This link joins a robot's shoulder to its elbow, 900 mm apart. Datum: shoulder axis at its seat; x forward, z toward the elbow, "out" away from the frame.

- Shoulder output: 160 mm spigot, twelve M10 on 132 mm, at −68° to 12° and 168° to 248° in 16° steps; 6 mm pin at z −66.
- Elbow output, 38 out: 112 mm spigot, eight M8 on 92 mm, at −12° to 54° and 126° to 192° in 22° steps; pin at z 946.
- Stop dampers: 30 mm, M8, facing back at x/z −75/106 and forward at 41/140, 20 in; 25 mm, M6, facing outward, 32.5° above level, at ±49/796, 16 out.
- Hose saddles, M6: x ±58, z 218/623, 129/122 out.
- Cable clamps, M6: x 0, z 172/765, 132/136 out.
- Rubber buffer, M6: front edge, z 272, 60 out.
- Cable tie, M5: x −25, z 476, 123 out. Earth lug, M4: x 33, z 735, 124 out. User equipment, M8: x ±50, z 412, 122 out.
- The elbow's stop lug swings past the inner face, up to 134 mm from the elbow axis and 28 out.

Peak torque is 3,000 N m at the shoulder and 1,000 at the elbow. Washed daily; 500 a year.

Weight here loads the shoulder motor, and the link needs depth in every direction, so it is a hollow A356 sand casting. At mid-length it is about 158 by 120 mm with walls near 11 mm. Bending at 3,000 N m gives about 15 MPa, so stiffness governs.

One core forms the inside. It rests in two oval windows and a long slot in the outer face, under the cables, and in a 104 mm recess that opens through the shoulder's seat. The screws go in from outside through kidney-shaped pockets, which follow the two groups on each output. At the shoulder each M10 must hold 3,000 / 0.066 / 12 = 3.8 kN by friction. The metal under those heads is 60 mm thick, which gives long, springy screws.

The damper seats are on solid dogs cast on the inner face. Both output seats are cut in one set-up, to keep the axes parallel. Hose and cable pads stand proud, so the outer face needs only small cuts. Further threaded bosses take a cable tie, an earth lug and user equipment.

An 8 mm hole, drilled up through the lower end into the shoulder recess at x 0 and 30 out, drains the arm after washing. Without it, water that enters the windows has no way out below z 73, and with the arm upright about 0.7 litre stands in that recess, against the output's face. The hole meets the recess at its lowest line only when the arm is upright, so the arm must be parked upright to drain.

The model, in CadQuery:

```python
"""Lower arm. The shoulder axis is at x 0, z 0; its seat lies at y -90, and out is toward -y."""

import math
import cadquery as cq

LOWER_L = 900  # axis 2 to axis 3
PITCH = {3: 0.5, 4: 0.7, 5: 0.8, 6: 1, 8: 1.25, 10: 1.5, 12: 1.75, 16: 2}
CLEAR = {3: 3.4, 4: 4.5, 5: 5.5, 6: 6.6, 8: 9, 10: 11, 12: 13.5, 16: 18}
LEAD = 0.5  # lead-in chamfer
LUG_DRAFT = 2
CENTRE = ((0, 0),)


class Cut:
    def __init__(self, kind, side, level, d, depth=0, at=CENTRE, over=0, size=None, turn=0, on=cq.Location()):
        self.kind, self.side, self.level, self.d, self.depth = kind, side, level, d, depth
        self.at, self.over, self.size, self.turn, self.on = at, over, size, turn, on


def polar(radius, angle, about=(0, 0)):
    return (about[0] + radius * math.cos(math.radians(angle)), about[1] + radius * math.sin(math.radians(angle)))


def circle_of(pcd, angles):
    """Points on a pitch circle, at the angles given."""
    return tuple(polar(pcd / 2, a) for a in angles)


def grid(firsts, seconds):
    return tuple((a, b) for a in firsts for b in seconds)


def spot(side, level, at=(0, 0), turn=0):
    """A place whose z looks toward `side`, at `level` on that axis and `at` on the two others."""
    k = "xyz".index(side[1])
    normal = [0, 0, 0]
    normal[k] = int(side[0] + "1")
    plane = cq.Plane((*at[:k], level, *at[k:]), xDir=(1, 0, 0) if k else (0, 1, 0), normal=tuple(normal))
    return cq.Location(plane) * cq.Location((0, 0, 0), (0, 0, 1), turn)


def drawn_in(corners, inset):
    """The corners of a convex, anticlockwise outline, `inset` further in."""
    points = [cq.Vector(*c[:2]) for c in corners]
    inward = [cq.Vector(a.y - b.y, b.x - a.x).normalized() for a, b in zip(points, points[1:] + points[:1])]
    return [p + (m + n) * (inset / (1 + m.dot(n))) for p, m, n in zip(points, inward[-1:] + inward, inward)]


def outline(corners, inset=0, radius=0, plane="XY"):
    """A closed wire through corners (u, v) or (u, v, radius)."""
    points = drawn_in(corners, inset) if inset else [cq.Vector(*c[:2]) for c in corners]
    bends = []
    for a, b, c, corner in zip(points[-1:] + points, points, points[1:] + points[:1], corners):
        r, u, v = corner[2] if len(corner) > 2 else radius, (a - b).normalized(), (c - b).normalized()
        half = u.getAngle(v) / 2
        bends.append([b + u * (r / math.tan(half)), b + (u + v).normalized() * (r / math.sin(half) - r), b + v * (r / math.tan(half))] if r else [b])
    wire = cq.Workplane(plane).moveTo(bends[0][0].x, bends[0][0].y)
    for bend, following in zip(bends, bends[1:] + bends[:1]):
        if len(bend) > 1:
            wire = wire.threePointArc(bend[1], bend[2])
        wire = wire.lineTo(following[0].x, following[0].y)
    return wire.close()


def oblong(u0, u1, v0, v1, radius=0):
    return outline([(u0, v0), (u1, v0), (u1, v1), (u0, v1)], radius=radius)


def spun(profile):
    """The solid that a profile of (diameter, z) or (diameter, z, radius) sweeps about z."""
    return outline([(p[0] / 2, *p[1:]) for p in profile], plane="XZ").revolve(360, (0, 0, 0), (0, 1, 0)).val()


def tap_drill(cut):
    """Diameter and depth of the hole under a thread."""
    pitch = PITCH[cut.d]
    return round(cut.d - pitch + 0.01, 1), cut.depth + 2.5 * pitch


def removed(cut):
    """What one feature takes away, with its level at z = 0."""
    d, top, floor = cut.d, cut.over, -cut.depth
    if cut.kind == "slot":
        return cq.Workplane("XY", origin=(0, 0, floor)).slot2D(cut.size, d, 90).extrude(top - floor).val()
    if cut.kind == "tap":
        core, deep = tap_drill(cut)
        return spun([(0, top), (d, top), (d, floor), (core, floor), (core, -deep), (0, -deep - 0.3 * core)])
    if cut.kind == "bore":
        return spun([(0, 0), (d + 2 * LEAD, 0), (d, -LEAD), (d, floor), (0, floor)])
    return spun([(0, top), (d, top), (d, floor), (0, floor - 0.3 * d * (cut.kind in ("drill", "ream")))])


def where(cut, at):
    return cut.on * spot(cut.side, cut.level, at, cut.turn)


def machine(piece, cuts):
    """Takes the features out of the piece: faces and seats first, then the holes."""
    for holes in (False, True):
        tools = [(cut, removed(cut)) for cut in cuts if (cut.kind in ("drill", "ream", "tap")) == holes]
        placed = [tool.moved(where(cut, at)) for cut, tool in tools for at in cut.at]
        piece = cq.Workplane(obj=piece.val().cut(*placed).clean())
    return piece


def zero_mark(side, level, *at, turn=0, length=16):
    """A notch that lines up with one on the next link when the axis is at zero; the turn counters are set there."""
    return Cut("slot", side, level, 4, 1.5, at, 4, length, turn)


def boss(side, level, d, height, at, draft=5):
    """A cast cone, d across at `level`, that widens over `height` into the wall behind it."""
    cone = spun([(0, 0), (d, 0, 1.5), (d + 2 * height * math.tan(math.radians(draft)), -height), (0, -height)])
    return cone.moved(spot(side, level, at))


def facets(side, rows):
    """A creased body through rows (level, outline)."""
    return cq.Solid.makeLoft([wire.val().moved(spot(side, level)) for level, wire in rows], True)


def lug(side, corners, level, root, tip, radius=3):
    """A cast block that has these corners at `level`, and narrows from its root to its tip."""
    slope = math.copysign(math.tan(math.radians(LUG_DRAFT)), tip - root)
    return facets(side, [(end, outline(corners, slope * (end - level), radius)) for end in (root, tip)])


def section(x, half, z0, z1, above, below, mid, slope):
    """The outline across X at x: 2 x half wide at height mid, z0 to z1 high; above and below say how full it is (2: an ellipse)."""
    edges = []
    for high, power in ((z1 - mid, above), (z0 - mid, below)):
        lean = min(slope * abs(high), 0.6 * half)
        turns = [k * math.pi / 400 for k in range(401)]
        rise = [abs(math.sin(t)) ** (2 / power) if 0 < k < 400 else 0 for k, t in enumerate(turns)]
        fine = [cq.Vector(x, (half - lean * r) * math.copysign(abs(math.cos(t)) ** (2 / power), math.cos(t)), mid + high * r) for t, r in zip(turns, rise)]
        run = [0]
        for a, b in zip(fine, fine[1:]):
            run.append(run[-1] + (b - a).Length)
        points = [fine[0]]
        for k in range(1, 12):
            s = run[-1] * k / 12
            i = sum(r <= s for r in run) - 1
            points.append(fine[i] + (fine[i + 1] - fine[i]) * ((s - run[i]) / (run[i + 1] - run[i])))
        points.append(fine[-1])
        ends = [cq.Vector(0, -lean, sign * high).normalized() * (run[-1] / 12) for sign in (1, -1)]
        edges.append(cq.Edge.makeSpline(points, tangents=ends, parameters=list(range(13)), scale=False))
    return cq.Wire.assembleEdges(edges)


def even(rows):
    """Rows at even steps, on curves that pass through the given ones and never overshoot them."""
    steps = [math.hypot(b[0] - a[0], max(abs(v - u) for u, v in zip(a[1:4], b[1:4]))) for a, b in zip(rows, rows[1:])]
    rates = [[(v - u) / h for u, v in zip(a, b)] for a, b, h in zip(rows, rows[1:], steps)]
    slopes = [rates[0], *([2 * p * q / (p + q) if p * q > 0 else 0 for p, q in zip(a, b)] for a, b in zip(rates, rates[1:])), rates[-1]]
    out, count = [], min(max(round(sum(steps) / 15), 20), 56)
    for i in range(count):
        s, k = i * sum(steps) / (count - 1), 0
        while k < len(steps) - 1 and s > steps[k]:
            s, k = s - steps[k], k + 1
        t, h = s / steps[k], steps[k]
        out.append([(1 + 2 * t) * (1 - t) ** 2 * a + t * (1 - t) ** 2 * h * p + t * t * (3 - 2 * t) * b + t * t * (t - 1) * h * q
                    for a, b, p, q in zip(rows[k], rows[k + 1], slopes[k], slopes[k + 1])])
    return out


def flowing(rows, at, draft=1.5):
    """A smooth solid along X through rows (x, half width, z0, z1, fullness above, fullness below, mid), drafted from mid."""
    rows = even(rows)
    near = [(rows[max(k - 1, 0)], rows[min(k + 1, len(rows) - 1)]) for k in range(len(rows))]
    steep = [min(math.hypot(1, (b[1] - a[1]) / (b[0] - a[0])), 4) for a, b in near]
    return cq.Solid.makeLoft([section(*r, math.tan(math.radians(draft)) * s).moved(cq.Location(at)) for r, s in zip(rows, steep)])


class Reducer:
    def __init__(self, output, face, taps, dowel):
        self.output, self.face, self.taps, self.dowel = output, face, taps, dowel


REDUCER_2 = Reducer(160, 54, circle_of(132, [*range(-68, 13, 16), *range(168, 249, 16)]), (0, -66))
REDUCER_3 = Reducer(112, 32, circle_of(92, [*range(-12, 55, 22), *range(126, 193, 22)]), (0, 46))


class Dog:
    def __init__(self, damper, stud, y, top, seats, waist):
        self.damper, self.stud, self.y, self.top, self.seats, self.waist = damper, stud, y, top, seats, waist


DAMPER_H = 15
DAMPER_STUD_L = 12
ELBOW_STOP_R, ELBOW_STOP_ANGLE = 114, 32.5  # where the elbow's dampers strike: radius round the elbow axis, and degrees either side of the arm's middle
DOGS = {2: Dog(30, 8, -70, -55, (((-75, 106), 180), ((41, 140), 0)), ((-26, 116), (-30, 148))),
        3: Dog(25, 6, -106, -92, tuple((polar(-DAMPER_H, heading, polar(ELBOW_STOP_R, sign * ELBOW_STOP_ANGLE - 90, (0, LOWER_L))), heading)
                                       for sign, heading in ((-1, 180 - ELBOW_STOP_ANGLE), (1, ELBOW_STOP_ANGLE))), ((0, 772), (0, 802)))}


def damper_seats(dog):
    return [spot("-y", dog.y, at, heading) * cq.Location((0, 0, 0), (0, 1, 0), 90 + LUG_DRAFT) for at, heading in dog.seats]


SEAT_2 = -36


def moved(points, by):
    return tuple((a + by[0], b + by[1]) for a, b in points)


ARM_PLANE = cq.Plane((0, 0, 0), xDir=(0, 0, 1), normal=(0, -1, 0))
ARM_MID = 150
OUTPUT_2, SEAT_3 = SEAT_2 - REDUCER_2.face, -96
OUTPUT_3 = SEAT_3 - REDUCER_3.face
SHOULDER_FLOOR, ELBOW_FLOOR = -150, -152  # the seats of the screws in the kidney pockets
ARM_ROWS = [(-92, 12, 132, 162, 3, 3), (-87, 31, 112, 171, 3.5, 4), (-72, 58, 102, 182, 4, 5), (-42, 82, 97, 197, 4, 5), (0, 92, 94, 212, 3.5, 5),
            (70, 90, 90, 221, 3.5, 5), (160, 86, 86, 220, 4, 5), (270, 83, 86, 215, 4.5, 5), (450, 79, 91, 211, 4.5, 5), (640, 74, 97, 209, 4.5, 5),
            (760, 71, 101, 210, 4.5, 5), (830, 70, 116, 209, 4, 5), (900, 71, 128, 200, 3.5, 4), (932, 63, 130, 189, 4, 4), (955, 45, 132, 178, 4, 4),
            (967, 24, 135, 169, 3.5, 3.5), (971, 10, 141, 160, 3, 3)]
ARM_ROOM = [(48, 42, 130, 190, 3, 3), (66, 66, 114, 205, 3.5, 4), (110, 76, 104, 209, 3.5, 5), (160, 75, 97, 209, 4, 5), (270, 71, 97, 204, 4.5, 5),
            (450, 68, 102, 200, 4.5, 5), (640, 63, 108, 198, 4.5, 5), (705, 61, 114, 199, 4.5, 5), (755, 60, 132, 199, 4.5, 5), (805, 58, 137, 198, 4, 4), (845, 52, 140, 195, 3.5, 3),
            (862, 36, 146, 186, 3, 3)]
ARM_WINDOWS = ((87, 58, 30), (848, 50, 28))  # along the arm, long and short width
ARM_PRINT = ((-170, 1), (-250, -1.2))  # the openings' draft: y, and how much wider they are there
SADDLES, SADDLE_SPAN = ((218, -219), (623, -212)), 58  # along the arm, seat
ARM_SLOT = (17, 240, 425)  # under the cables: half width, from, to
ARM_CLAMPS, ARM_TIE, TIE_EYE = ((172, -222), (765, -226)), (476, -213), -25  # along the arm, seat; the tie's screw beside the cables
BUFFER_AT, BUFFER_X = (-ARM_MID, 272), 80
ELBOW_RELIEF = -121  # the inner face, where the elbow's lug swings past
ARM_EARTH = Cut("tap", "-y", -214, 4, 9, [(33, 735)])
ARM_BOSSES = ((ARM_EARTH, 24), (Cut("tap", "-y", ARM_TIE[1], 5, 14, [(TIE_EYE, ARM_TIE[0])]), 16), (Cut("tap", "-y", -212, 8, 15, grid((-50, 50), (412,))), 18))


def kidney(z, inner, outer, first, last, grow):
    """A piece of a ring about (0, z), between two angles, with rounded corners; `grow` widens it all round."""
    r, middle = 9 + grow, (first + last) / 2
    far, near = (math.degrees(math.asin(9 / reach)) for reach in (outer - 9, inner + 9))
    far_first, far_last = polar(outer - 9, first + far), polar(outer - 9, last - far)  # centres of the corners
    near_first, near_last = polar(inner + 9, first + near), polar(inner + 9, last - near)
    return (
        cq.Workplane("XY", origin=(0, z, 0))
        .moveTo(*polar(r, first - 90, far_first))
        .threePointArc(polar(r, first + (far - 90) / 2, far_first), polar(r, first + far, far_first))
        .threePointArc(polar(outer + grow, middle), polar(r, last - far, far_last))
        .threePointArc(polar(r, last + (90 - far) / 2, far_last), polar(r, last + 90, far_last))
        .lineTo(*polar(r, last + 90, near_last))
        .threePointArc(polar(r, last + (270 - near) / 2, near_last), polar(r, last + 180 - near, near_last))
        .threePointArc(polar(inner - grow, middle), polar(r, first + 180 + near, near_first))
        .threePointArc(polar(r, first + (near - 270) / 2, near_first), polar(r, first - 90, near_first))
        .close()
    )


def oval(at, long, short, rows):
    """A body along y through rows (y, how much wider it is there)."""
    wires = []
    for y, grow in rows:
        halves = [cq.Edge.makeEllipse(long / 2 + grow, short / 2 + grow, angle1=a, angle2=a + 180) for a in (0, 180)]
        wires.append(cq.Wire.assembleEdges(halves).moved(spot("-y", y, at)))
    return cq.Solid.makeLoft(wires, True)


def lower_arm_skin():
    skin = cq.Workplane(obj=flowing([(*row, ARM_MID) for row in ARM_ROWS], ARM_PLANE))
    relief = spun([(0, ELBOW_RELIEF), (278, ELBOW_RELIEF, 5), (310, -95), (0, -95)])
    skin = skin.cut(relief.moved(spot("+y", 0, (0, LOWER_L))))
    for dog in DOGS.values():
        (a, b), (c, d) = ([polar(dog.damper / 2 + 3, heading + side, at) for side in (-90, 90)] for at, heading in dog.seats)
        skin = skin.union(lug("-y", [a, b, dog.waist[0], c, d, dog.waist[1]], dog.y, -135, dog.top, 2))
    skin = skin.union(lug("-y", [(56, 750), (80, 750), (80, 762), (56, 762)], -124, -ARM_MID, -124, 4))  # nib on the front edge
    for thread, d in ARM_BOSSES:
        for at in thread.at:
            skin = skin.union(oval(at, d, d, ((thread.level - 2, 0), (thread.level + 10, 1))))
    skin = skin.union(boss("+y", OUTPUT_2 + 5, 172, 55, (0, 0), 1.5))
    skin = skin.union(boss("+y", OUTPUT_3 + 5, 132, 22, (0, LOWER_L), 1.5))
    pads = [(x, y, z, 9, 12) for z, y in SADDLES for x in (-SADDLE_SPAN, SADDLE_SPAN)] + [(0, y, z, 16, 11) for z, y in ARM_CLAMPS]
    for x, y, z, wide, high in pads:
        skin = skin.union(facets("-y", [(y + down, oblong(x - wide - grow, x + wide + grow, z - high - grow, z + high + grow, 8)) for down, grow in ((-2, 0), (23, 1))]))
    flat = outline([(x, y - ARM_MID) for x, y in ((BUFFER_X - 1.1, -50), (BUFFER_X, 0), (BUFFER_X - 1.1, 50), (95, 50), (95, -50))])
    skin = skin.cut(facets("+z", [(BUFFER_AT[1] + dz, flat) for dz in (-32, 32)]))  # for the buffer, drafted from the parting
    for z, floor, inner, outer, spans in ((0, SHOULDER_FLOOR, 40, 80, ((-81, 25), (155, 261))), (LOWER_L, ELBOW_FLOOR, 24, 59, ((-28, 70), (110, 208)))):
        for span in spans:
            skin = skin.cut(facets("-y", [(floor - 2 - rise, kidney(z, inner, outer, *span, rise / 25)) for rise in (0, 75)]))
    return skin


def arm_window(z, long, short):
    """An oval opening, drawn on outward as the print that carries the core."""
    return oval((0, z), long, short, ARM_PRINT)


def arm_slot():
    half, z0, z1 = ARM_SLOT
    return facets("-y", [(y, oblong(-half - grow, half + grow, z0 - grow, z1 + grow, half + grow - 2)) for y, grow in ARM_PRINT])


def shoulder_recess():
    recess = spun([(0, -184), (54, -184, 8), (56, -136, 6), (104, -136, 8), (104, OUTPUT_2), (101, OUTPUT_2 + 40), (0, OUTPUT_2 + 40)])
    return recess.moved(spot("+y", 0))


def lower_arm_room():
    room = cq.Workplane(obj=flowing([(*row, ARM_MID + 15) for row in ARM_ROOM], ARM_PLANE))
    room = room.union(arm_slot())
    for window in ARM_WINDOWS:
        room = room.union(arm_window(*window))
    room = room.union(facets("-y", [(y, oblong(-20, 20, 0, 72, 6)) for y in (-126, -180)]))
    return room.union(shoulder_recess())


ELBOW_TAPS = moved(REDUCER_3.taps, (0, LOWER_L))
LOWER_ARM_CUTS = [
    Cut("face", "+y", OUTPUT_2 + 3, 180, over=5),
    Cut("bore", "+y", OUTPUT_2 + 3, REDUCER_2.output, 3),
    Cut("face", "+y", OUTPUT_3 + 3, 184, at=[(0, LOWER_L)], over=8),
    Cut("bore", "+y", OUTPUT_3 + 3, REDUCER_3.output, 3, [(0, LOWER_L)]),
    Cut("drill", "+y", OUTPUT_2, CLEAR[10], 64, REDUCER_2.taps),
    Cut("drill", "+y", OUTPUT_3, CLEAR[8], 28, ELBOW_TAPS),
    Cut("ream", "+y", OUTPUT_2, 6, 10, [REDUCER_2.dowel]),
    Cut("ream", "+y", OUTPUT_3, 6, 10, moved([REDUCER_3.dowel], (0, LOWER_L))),
    Cut("pocket", "-y", SHOULDER_FLOOR, 20, 0, REDUCER_2.taps, 4),
    Cut("pocket", "-y", ELBOW_FLOOR, 16, 0, ELBOW_TAPS, 4),
    Cut("pocket", "-y", -195, 16, 5, [(0, 0), (0, LOWER_L)], 25),
    *[cut for z, y in SADDLES for at in [grid((-SADDLE_SPAN, SADDLE_SPAN), (z,))] for cut in (Cut("face", "-y", y, 32, 0, at, 4), Cut("tap", "-y", y, 6, 14, at))],
    *[cut for z, y in ARM_CLAMPS for cut in (Cut("face", "-y", y, 42, 0, [(0, z)], 4), Cut("tap", "-y", y, 6, 16, [(0, z)]))],
    *[cut for thread, d in ARM_BOSSES for cut in (Cut("face", "-y", thread.level, d + 4, 0, thread.at, 4), thread)],
    zero_mark("+y", DOGS[2].top, (0, 136), length=42),
    zero_mark("+y", DOGS[3].top, (0, 796)),
]
ARM_JIG_CUTS = [Cut("tap", "+x", BUFFER_X, 6, 15, [BUFFER_AT]),
                Cut("drill", "-z", -92, 8, 42, [(0, -120)], 2),  # drains the shoulder recess when the arm is upright
                *(Cut("tap", "+z", 0, dog.stud, DAMPER_STUD_L + 2, over=1, on=seat) for dog in DOGS.values() for seat in damper_seats(dog))]
skin = lower_arm_skin()
room = lower_arm_room()
cuts = LOWER_ARM_CUTS + ARM_JIG_CUTS

result = machine(skin.cut(room), cuts)
```
